Please design the front half of a hand-held tester's case, 100,000 a year. Zero is the case centre on the joint plane, z towards the user.

- Rear half: 70×90 mm, corners R6. Its rim tongue, 67.9×87.9 mm outside, rises 1.5 mm.
- Board: face at z 5.5. Board and rear half have 3.2 mm holes spaced 53×71 mm; the board also has 2.5 mm holes spaced 58×55 mm.
- End plates across the joint: panel 53.6×17.8 mm, tongue 56.6×20.8×1 mm centred at y ±43.
- Socket, 33×15 mm, at (−15.9, −16.5), standing out through the front.
- Display, 46.7×34.7×2.5 mm, at (2.8, 14.2), face at z 11, on 3 mm foam; picture 35×28 mm at (0, 14.2). Its tail, 12 mm wide, folds under from the middle of the +x edge.
- Key cap, 11.5 mm, at (17.9, −16.5); infrared lens, 4 mm, at (5.6, −16.5).
- Cover film, 51.5×72 mm, 0.35 mm with tape, seated at z 13.1.

Key presses reach 4 N.

Nearly everything is located by this piece, so it is one ABS moulding with 2 mm walls and every opening along the pull.

Four 5.8 mm bosses end on the board at z 5.5, with 2.3 mm pilot holes for 2.9 mm thread-forming screws through the rear half. Four 4.4 mm bosses take 2.2 mm screws, so the board stays put when the case is open.

Eight ribs stand 0.15 mm off the display's edges, with a lead-in, and centre it behind the window. The film's recess is 52×72.5 mm and 0.4 mm deep, which keeps the film's edge just below the surface. The window opening is 36.4×29.4 mm, and the key's hole is 12.5 mm, 0.5 mm clear of the cap all round. The socket has 0.25 mm round it.

Grooves 1.4 mm wide take the end plates' tongues, and a rebate leaves 0.1 mm round the rear half's tongue.

The model, in FreeCAD:

```python
"""Front shell."""

import FreeCAD as App
import Part
from FreeCAD import Vector
from math import radians, tan

CASE_W, CASE_L = 70, 90
CASE_H = 27
SEAM_Z = CASE_H / 2
CORNER_R, EDGE_R = 6, 4.5
WALL, DRAFT, RIB_DRAFT, ROOT_R = 2, 1.5, 0.5, 0.5
LIP_H, LIP_PLAY = 1.5, 0.1  # stepped rim
PLATE_W, PLATE_H, PLATE_R = 54, 18, 2  # end openings
PLATE_Y = 43
TONGUE = 1.5
GROOVE_W, FRAME_T = 1.4, 1.2
CASE_SCREWS, BOARD_SCREWS = (53, 71), (58, 55)  # spacing in x and y
CASE_SCREW_D = 2.9
CASE_BOSS_D = 5.8
BOARD_SCREW_D = 2.2
BOARD_BOSS_D = 4.4
PILOT_DEPTH = 6.4
RECESS_W, RECESS_L, RECESS_R, RECESS_DEPTH = 52, 72.5, 1.2, 0.4
WINDOW_W, WINDOW_L, WINDOW_R, WINDOW_Y = 36, 29, 1, 14.2
ROW_Y = -16.5  # socket, eye and key stand in one row
KEY_X = 17.9
EYE_X = 5.6
KEY_HOLE_D, EYE_HOLE_D = 12.5, 4
SOCKET_X, SOCKET_GAP = -15.9, 0.25
BOARD_TOP = 19
LCD_W = 46.7
LCD_L = 34.7
LCD_X = 2.8
LCD_PLAY, GUIDE_L, GUIDE_T, GUIDE_H, GUIDE_LEAD = 0.15, 4, 1.2, 2.5, 0.7  # ribs that centre the display behind the window
GUIDE_SPACING = (30, 17)
SOCKET_L = 33
SOCKET_W = 15
SOCKET_R = 1.5
PLAY = 0.2  # from the film's clear area out to the edge of the window opening

ORIGIN, X_AXIS, Z_AXIS = Vector(0, 0, 0), Vector(1, 0, 0), Vector(0, 0, 1)


def corners(spacing):
    return [(i * spacing[0] / 2, j * spacing[1] / 2) for i in (-1, 1) for j in (-1, 1)]


def rounded_box(width, length, radius, height):
    """A straight block centred on the Z axis, with round upright edges."""
    box = Part.makeBox(width, length, height, Vector(-width / 2, -length / 2, 0))
    upright = [e for e in box.Edges if e.BoundBox.ZLength > height / 2]
    return box.makeFillet(radius, upright)


def drafted_rounded_box(width, length, radius, height, draft):
    """A block centred on the Z axis, with conical corners, narrowing upwards by the draft."""
    x, y = width / 2 - radius, length / 2 - radius
    top = radius - height * tan(radians(draft))
    across = Part.makePolygon([
        Vector(-x - radius, -y, 0),
        Vector(x + radius, -y, 0),
        Vector(x + top, -y, height),
        Vector(-x - top, -y, height),
        Vector(-x - radius, -y, 0),
    ])
    along = Part.makePolygon([
        Vector(-x, -y - radius, 0),
        Vector(-x, y + radius, 0),
        Vector(-x, y + top, height),
        Vector(-x, -y - top, height),
        Vector(-x, -y - radius, 0),
    ])
    parts = [Part.Face(along).extrude(Vector(2 * x, 0, 0))]
    for turn, cx, cy in ((0, x, y), (90, -x, y), (180, -x, -y), (270, x, -y)):
        quarter = Part.makeCone(radius, top, height, ORIGIN, Z_AXIS, 90)
        parts.append(quarter.rotated(ORIGIN, Z_AXIS, turn).translated(Vector(cx, cy, 0)))
    return Part.Face(across).extrude(Vector(0, 2 * y, 0)).multiFuse(parts).removeSplitter()


def drafted_box(width, length, height, draft):
    """A block with sharp corners, centred on the Z axis, narrowing upwards by the draft."""
    x, y = width / 2, length / 2
    shift = height * tan(radians(draft))
    wedge = Part.makeWedge(-x, 0, -y, shift - y, shift - x, x, height, y, y - shift, x - shift)
    return wedge.rotated(ORIGIN, X_AXIS, 90)


def drafted_pins(spacing, radius, z, height, draft):
    """Four round pins standing on z, narrowing upwards by the draft."""
    top = radius - height * tan(radians(draft))
    return [Part.makeCone(radius, top, height, Vector(x, y, z)) for x, y in corners(spacing)]


def case_outline(inset):
    """Width, length and corner radius."""
    return CASE_W - 2 * inset, CASE_L - 2 * inset, CORNER_R - inset


def half_case(inset=0):
    """One half of the case as a solid, standing on the seam."""
    height = SEAM_Z - inset
    block = drafted_rounded_box(*case_outline(inset), height, DRAFT)
    rim = [e for e in block.Edges if e.BoundBox.ZMin > height - 0.01]
    return block.makeFillet(EDGE_R - inset, rim)


def end_opening(width, height, thickness, y):
    """A drafted blade with round top corners at each end, starting LIP_H below the seam."""
    blade = drafted_box(width, thickness, LIP_H + height, RIB_DRAFT)
    top_corners = [
        e for e in blade.Edges
        if e.BoundBox.ZMin > LIP_H + height - 0.01 and e.BoundBox.XLength < 0.01
    ]
    blade = blade.makeFillet(PLATE_R, top_corners)
    return [blade.translated(Vector(0, end, -LIP_H)) for end in (y, -y)]


def end_frames():
    """The ribs that thicken both end walls round the plates' grooves."""
    y = PLATE_Y - GROOVE_W / 2 - FRAME_T + 2 * WALL
    block = drafted_box(CASE_W + 2 * WALL, 4 * WALL, SEAM_Z, -RIB_DRAFT)
    limit = half_case(WALL / 2)
    return [limit.common(block.translated(Vector(0, end, 0))) for end in (y, -y)]


def plate_seats():
    return end_opening(PLATE_W, PLATE_H / 2, 4 * WALL, PLATE_Y) + end_opening(PLATE_W + 2 * TONGUE, PLATE_H / 2 + TONGUE, GROOVE_W, PLATE_Y)


def front_outside():
    recess = rounded_box(RECESS_W, RECESS_L, RECESS_R, RECESS_DEPTH)
    return half_case().cut(recess.translated(Vector(0, 0, SEAM_Z - RECESS_DEPTH)))


def display_guides():
    """Two ribs at each edge of the display, with a lead-in; the foam under it gives sideways."""
    foot, tip = SEAM_Z - WALL / 2, SEAM_Z - WALL - GUIDE_H
    rib = drafted_box(GUIDE_T, GUIDE_L, foot - tip, RIB_DRAFT)
    rib = rib.rotated(ORIGIN, X_AXIS, 180).translated(Vector(GUIDE_T / 2, 0, foot))
    lead = [e for e in rib.Edges if e.BoundBox.ZMax < tip + 0.01 and e.BoundBox.XMax < GUIDE_T / 2]
    rib = rib.makeChamfer(GUIDE_LEAD, lead)
    guides = []
    for angle, across, spacing in ((0, LCD_W, GUIDE_SPACING[1]), (90, LCD_L, GUIDE_SPACING[0])):
        for turn in (angle, angle + 180):
            for y in (-spacing / 2, spacing / 2):
                guide = rib.translated(Vector(across / 2 + LCD_PLAY, y, 0)).rotated(ORIGIN, Z_AXIS, turn)
                guides.append(guide.translated(Vector(LCD_X, WINDOW_Y, 0)))
    return guides


boss_z = BOARD_TOP - SEAM_Z
socket_right = SOCKET_X + SOCKET_L / 2 + SOCKET_GAP
socket_left = WALL - CASE_W / 2
spread = SEAM_Z * tan(radians(DRAFT))

boss_h = CASE_H - WALL / 2 - BOARD_TOP
bosses = drafted_pins(CASE_SCREWS, CASE_BOSS_D / 2, boss_z, boss_h, -RIB_DRAFT)
bosses += drafted_pins(BOARD_SCREWS, BOARD_BOSS_D / 2, boss_z, boss_h, -RIB_DRAFT)
shell = front_outside().cut(half_case(WALL))
shell = shell.multiFuse(end_frames()).removeSplitter()
shell = shell.multiFuse(bosses).removeSplitter()

# round the roots of the bosses
ceiling = SEAM_Z - WALL
roots = []
for spacing, diameter in ((CASE_SCREWS, CASE_BOSS_D), (BOARD_SCREWS, BOARD_BOSS_D)):
    reach = diameter / 2 + 0.3
    for x, y in corners(spacing):
        around = App.BoundBox(
            x - reach, y - reach, ceiling - 0.5,
            x + reach, y + reach, ceiling + 0.5,
        )
        roots += [e for e in shell.Edges if around.isInside(e.BoundBox)]
shell = shell.makeFillet(ROOT_R, roots)

shell = shell.multiFuse(display_guides())

# pilot holes
pilots = drafted_pins(CASE_SCREWS, 0.4 * CASE_SCREW_D, boss_z, PILOT_DEPTH, RIB_DRAFT)
pilots += drafted_pins(BOARD_SCREWS, 0.4 * BOARD_SCREW_D, boss_z, PILOT_DEPTH, RIB_DRAFT)
for pilot in pilots:
    shell = shell.cut(pilot)

# rebate of the rim
rebate = rounded_box(*case_outline((WALL - LIP_PLAY) / 2), LIP_H + LIP_PLAY)
shell = shell.cut(rebate)

for seat in plate_seats():
    shell = shell.cut(seat)

# the socket's opening runs on from the side wall
socket = drafted_rounded_box(
    socket_right + spread - socket_left,
    SOCKET_W + 2 * (SOCKET_GAP + spread),
    SOCKET_R + SOCKET_GAP + spread,
    SEAM_Z + 1,
    DRAFT,
).translated(Vector((socket_left + socket_right + spread) / 2, ROW_Y, 0))
shell = shell.cut(socket)

# the window and the round holes widen towards the inside
flare = WALL * tan(radians(DRAFT))
window = drafted_rounded_box(
    WINDOW_W + 2 * (PLAY + flare),
    WINDOW_L + 2 * (PLAY + flare),
    WINDOW_R + flare,
    WALL,
    DRAFT,
).translated(Vector(0, WINDOW_Y, ceiling))
shell = shell.cut(window)
for x, diameter in ((KEY_X, KEY_HOLE_D), (EYE_X, EYE_HOLE_D)):
    hole = Part.makeCone(diameter / 2 + flare, diameter / 2, WALL, Vector(x, ROW_Y, ceiling))
    shell = shell.cut(hole)

result = shell.removeSplitter()
Part.show(result)
```
